- Base and rear wall of a benchtop PCR cycler; carries all 6.1 kg (60 N). 3,000 a year.
- Datum: x from mid-width, y forward from the case's rear edge, z up from the bench.
- Feet, 8 mm high, M3: (±83, 16 and 282).
- Power supply, M4 from below: (-12 and 38, 52.5 and 202.5).
- Mains inlet in the wall: cut-out 28 x 56 mm at x -72, z 43.5. Its 5 mm flange stays inside the case.
- Cradle: M4 at x ±65, z 92, with tab edges at x ±56.7; M3 at (±50, 278).
- Side panels: M4 on faces at x ±93, y 21 and 289.5, z 16.
- Earth stud M4 (-62, 118); 8 mm drain tube (76.5, 90).
- Air from a fan with 50 cm² of opening leaves above z 104, between panels 203.6 mm apart.
- Drips get in; fingers must not.

One folded sheet serves as floor, rear wall and earth path. I use 1.2 mm 5052-H32 aluminium: it folds to a 1.2 mm inside radius and doesn't rust under drips. A turret punch cuts all the hexagons with one tool, so 3,000 a year need no special die.

With 60 N midway between feet 266 mm apart, a flat floor would sag 60 x 266³ / (48 x 70,000 x 27) = 12 mm, deeper than the feet. Sides folded up to 15 mm cut that to about 0.2 mm.

The wall stands at y = 8, so the inlet's flange ends at y = 3. Above z 99 it steps 7 mm rearward and carries the honeycomb. Holes 6.3 mm across flats stop a 12 mm test finger and open 162 x 34 mm² = 55 cm², more than the fan. Each of the 27 columns has six. A seventh at the foot of 13 of them would run 0.75 mm past the line of the step's upper bend, and folding would pull it out of shape. Without it, the lowest holes end 2.5 mm, twice the sheet's thickness, from where the bend starts.

Two half-sheared pips at x ±55 meet the cradle's tabs with 0.2 mm of play and centre it before the screws go in. Four 4.5 mm holes let stray liquid out.

CAD program (CadQuery, mm):

```python
"""Chassis. z = 0 is the floor's underside, 8 mm above the bench; x and y are the brief's."""

import math
import cadquery as cq

HALF = 105  # half the case's width
CASE_SCREWS = (21, 16), (289.5, 16)
K_FACTOR = 0.38
FOOT_H, FEET = 8, [(x, y) for x in (-83, 83) for y in (16, 282)]
CHASSIS_T, CHASSIS_X, REAR_Y, FRONT_Y = 1.2, 93, 8, 296
JOGGLE_Z, JOGGLE_L, JOGGLE_ANGLE, GRILLE_LEAN, GRILLE_L, GRILLE_X = 99, 10, 45, 4, 55.5, 101.5
HEX_AF, HEX_COLUMN, HEX_ROW, HEX_FIRST = 6.3, 7.1, 7.85, 2.4
INLET_X, INLET_Z, INLET_CUT = -72, 43.5, (28, 56)
REAR_SCREW_X, REAR_SCREW_Z, PIP_X, PIP_D, PIP_H = 65, 92, 55, 3, 0.6
SUPPLY_AT, SUPPLY_HOLES = (13, 127.5), [(x, y) for x in (-25, 25) for y in (-75, 75)]
WEEP_HOLES = [(x, y) for x in (-83, 83) for y in (60, 200)]
EARTH_AT = (-62, 118)
LEG_SCREWS = (-50, 278), (50, 278)
BLOCK_Y = 105
DRAIN_AT = (76.5, BLOCK_Y - 15)
DRAIN_D = 8


def tan(angle):
    return math.tan(math.radians(angle))


def allowance(t, angle):
    return math.radians(abs(angle)) * t * (1 + K_FACTOR)


def gain(t, angle=90):
    """From a bend's line in the flat to the corner of the folded mid-planes."""
    return 1.5 * t * tan(abs(angle) / 2) - allowance(t, angle) / 2


def folded(sheet, t, bends):
    """Folds a blank at an inside radius of t. A bend is (from, to, angle), its flap on the left, outer flaps first."""
    for a, b, angle in bends:
        frame = cq.Plane(origin=(*a, 0), xDir=(b[0] - a[0], b[1] - a[1], 0), normal=(0, 0, 1))
        width = allowance(t, angle)

        def beyond(y):
            return cq.Workplane(frame).center(0, y).box(math.dist(a, b), 400, 400, centered=(False, False, True))

        axis_z = 2 * t if angle > 0 else -t
        start = frame.toWorldCoords((0, -width / 2, axis_z)).toTuple()
        end = frame.toWorldCoords((math.copysign(1, angle), -width / 2, axis_z)).toTuple()

        root = sheet.cut(beyond(-width / 2))
        flap = sheet.intersect(beyond(width / 2)).translate(frame.yDir * -width).rotate(start, end, abs(angle))
        bend = (
            sheet.intersect(beyond(0))
            .faces()
            .filter(lambda f: abs(frame.toLocalCoords(f.Center()).y) < 1e-5)  # the section on the bend's line
            .translate(frame.yDir * (-width / 2))
            .wires()
            .toPending()
            .revolve(abs(angle), start, end, combine=False)
        )
        sheet = root.union(bend).union(flap)
    return sheet


def wall_bends(x, t, y0, y1):
    """Two walls that fold up, their outer faces at +-x."""
    line = x - t / 2 - gain(t)
    return [((line, y1), (line, y0), 90), ((-line, y0), (-line, y1), 90)]


def up_wall(x, t, height):
    """Where a height over the underside lies in the flat of such a wall."""
    return x - t - 2 * gain(t) + height


def rear_flat(z):
    """Where a height on the chassis' rear wall lies in its flat."""
    return -up_wall(-REAR_Y, CHASSIS_T, z - FOOT_H)


JOGGLE_Y = rear_flat(JOGGLE_Z) + gain(CHASSIS_T, JOGGLE_ANGLE)
GRILLE_Y = JOGGLE_Y - JOGGLE_L + gain(CHASSIS_T, JOGGLE_ANGLE) + gain(CHASSIS_T, JOGGLE_ANGLE + GRILLE_LEAN)
HEEL_Y = REAR_Y + CHASSIS_T / 2 + gain(CHASSIS_T)
CHASSIS_BENDS = [((HALF, y), (-HALF, y), a) for y, a in ((GRILLE_Y, JOGGLE_ANGLE + GRILLE_LEAN), (JOGGLE_Y, -JOGGLE_ANGLE), (HEEL_Y, 90))]
CHASSIS_BENDS += wall_bends(CHASSIS_X, CHASSIS_T, 14, FRONT_Y + 1)
# Six holes to a column; the even columns start half a row higher than the odd, clear of the bend
HONEYCOMB = [(i * HEX_COLUMN, GRILLE_Y - HEX_FIRST - (j + i % 2 / 2) * HEX_ROW) for i in range(-13, 14) for j in range(1 - i % 2, 7 - i % 2)]
CHASSIS_HOLES = {
    4: [EARTH_AT],
    4.2: [*FEET, *LEG_SCREWS],
    4.5: [(SUPPLY_AT[0] + x, SUPPLY_AT[1] + y) for x, y in SUPPLY_HOLES] + [(s * REAR_SCREW_X, rear_flat(REAR_SCREW_Z)) for s in (-1, 1)] + WEEP_HOLES,
    5.4: [(s * up_wall(CHASSIS_X, CHASSIS_T, z - FOOT_H), y) for s in (-1, 1) for y, z in CASE_SCREWS],
    DRAIN_D + 1: [DRAIN_AT],
}


def chassis_edge():
    """The +x half of the blank's outline, from the grille's top to the front."""
    top, wing, flange = GRILLE_Y - GRILLE_L, GRILLE_Y + 4.5, up_wall(CHASSIS_X, CHASSIS_T, 15)
    return [(GRILLE_X - 7, top), (GRILLE_X - 2.5, top + 4.5), (GRILLE_X - 2.5, top + 8), (GRILLE_X, top + 8), (GRILLE_X, wing), (CHASSIS_X, wing),
            (CHASSIS_X, 11), (CHASSIS_X - 3.5, 11), (CHASSIS_X - 3.5, 15), (flange, 15), (flange, FRONT_Y)]


flat = (
    cq.Workplane("XY")
    .polyline(chassis_edge() + [(-x, y) for x, y in chassis_edge()[::-1]])
    .close()
    .pushPoints(HONEYCOMB)
    .polygon(6, HEX_AF / math.cos(math.radians(30)))
    .pushPoints([(INLET_X, rear_flat(INLET_Z))])
    .rect(*INLET_CUT)
    .extrude(CHASSIS_T)
)
for d, at in CHASSIS_HOLES.items():
    flat = flat.pushPoints(at).circle(d / 2).cutBlind(CHASSIS_T)


def pips(depth):
    """Half shears that locate the cradle, from the rear wall's outer face inwards."""
    return (
        cq.Workplane("XZ", origin=(0, REAR_Y, 0))
        .pushPoints([(s * PIP_X, REAR_SCREW_Z - FOOT_H) for s in (-1, 1)])
        .circle(PIP_D / 2)
        .extrude(-depth)
    )


result = folded(flat, CHASSIS_T, CHASSIS_BENDS).union(pips(CHASSIS_T + PIP_H)).cut(pips(PIP_H))
```
